- The tail of a toy robot puppy for children of three and up, who pull it, chew it and set its angle by hand.
- Datum: the pivot axis, which runs across the dog. Angles are above horizontal, toward the rear, with the tail raised.
- It is carried by an ABS root: a drum 12.6 mm across and 7.6 mm wide on the pivot, with a tongue at 41°. The tongue ends 15 mm from the axis, is 4 mm deep and 2.8 mm across the dog, and has a 1.6 mm cross hole 13 mm out.
- The root swings 50° down from raised. Out to about 8 mm from the axis the tail moves in a slot of the body, which lets a bar 7.3 mm deep and 8 mm wide through the whole swing.
- It must not hurt a child who falls on it, and must survive a 1 m drop of the 380 g dog.
- 100,000 a year.

A child may fall on this piece, so it has to bend, and it must never come off its root. I mould it in TPE of a grade that bonds to ABS, straight over the root's tongue. The bond is not alone: the material also fills the 1.6 mm cross hole and locks there.

At the drum the section is an oval 6.8 mm deep and 7 mm wide, which lies within the 7.3 by 8 mm bar that the slot lets through, and leaves about 1 mm of TPE at the tongue's corners and more elsewhere. Outside the body it is free to grow. It thickens to 10 mm, then flattens into a plume 17.5 mm wide that curls upward, and ends in a small blunt oval about 63 mm from the pivot.

All sections are ovals centred on the dog's middle plane. The mould parts there, without slides, and the solid shape needs no core.

CAD program (CadQuery, mm):

```python
"""Tail. Soft, and moulded over the tongue of its root."""

import math
import cadquery as cq


def sin(degrees):
    return math.sin(math.radians(degrees))


def cos(degrees):
    return math.cos(math.radians(degrees))


def tan(degrees):
    return math.tan(math.radians(degrees))


def polar(start, length, degrees):
    return start[0] + length * cos(degrees), start[1] + length * sin(degrees)


def bearing(a, b):
    return math.degrees(math.atan2(b[1] - a[1], b[0] - a[0]))


DRAFT = 0.75
TAIL_RISE = 43
TAIL_DRUM_D = 12.6
TAIL_ROOT_W = 7.6
TAIL_ROWS = (
    (6, 5.4, 6.8, 7), (12, 11.3, 9, 8.2), (24.5, 13, 10, 8.2), (38, 12.5, 10, 9), (50, 17, 8.5, 13.5), (54.5, 26, 8, 17.5), (51.5, 35.5, 7.5, 16),
    (48, 40.5, 6, 11), (46.3, 42.6, 2.5, 4),
)  # x and y from the pivot, thickness, width
TAIL_TONGUE, TAIL_TONGUE_TURN = (15, 4, 2.8), 41


def facing(x, y, way):
    """The frame of a section, centred on the dog's middle plane, with z along the tail and y across the dog."""
    return cq.Plane((x, y, 0), (cos(way + 90), sin(way + 90), 0), (cos(way), sin(way), 0))


def make_tail_root():
    """The drum and tongue that the tail is moulded over"""
    long, wide, thick = TAIL_TONGUE
    r, half = TAIL_DRUM_D / 2, TAIL_ROOT_W / 2
    drum = (
        cq.Workplane("XZ")
        .polyline([(0, -half), (r, -half), (r + half * tan(DRAFT), 0), (r, half), (0, half)])
        .close()
        .revolve(360, (0, 0), (0, 1))
    )
    tongue = (
        cq.Workplane("XY")
        .transformed(rotate=(0, 0, TAIL_TONGUE_TURN))
        .center(long / 2, 0)
        .slot2D(long, wide)
        .moveTo(long / 2 - wide / 2, 0)
        .circle(0.8)
        .extrude(thick / 2, both=True)
    )
    return drum.union(tongue)


rows = [(*polar((0, 0), TAIL_DRUM_D / 2 - 1.5, TAIL_RISE), *TAIL_ROWS[0][2:]), *TAIL_ROWS]
sections = []
for k, (x, y, thick, wide) in enumerate(rows):
    way = bearing(rows[max(k - 1, 0)], rows[min(k + 1, len(rows) - 1)])
    sections.append(cq.Workplane(facing(x, y, way)).ellipse(thick / 2, wide / 2).val())

tail = cq.Workplane(obj=cq.Solid.makeLoft(sections))

result = tail.cut(make_tail_root())
```
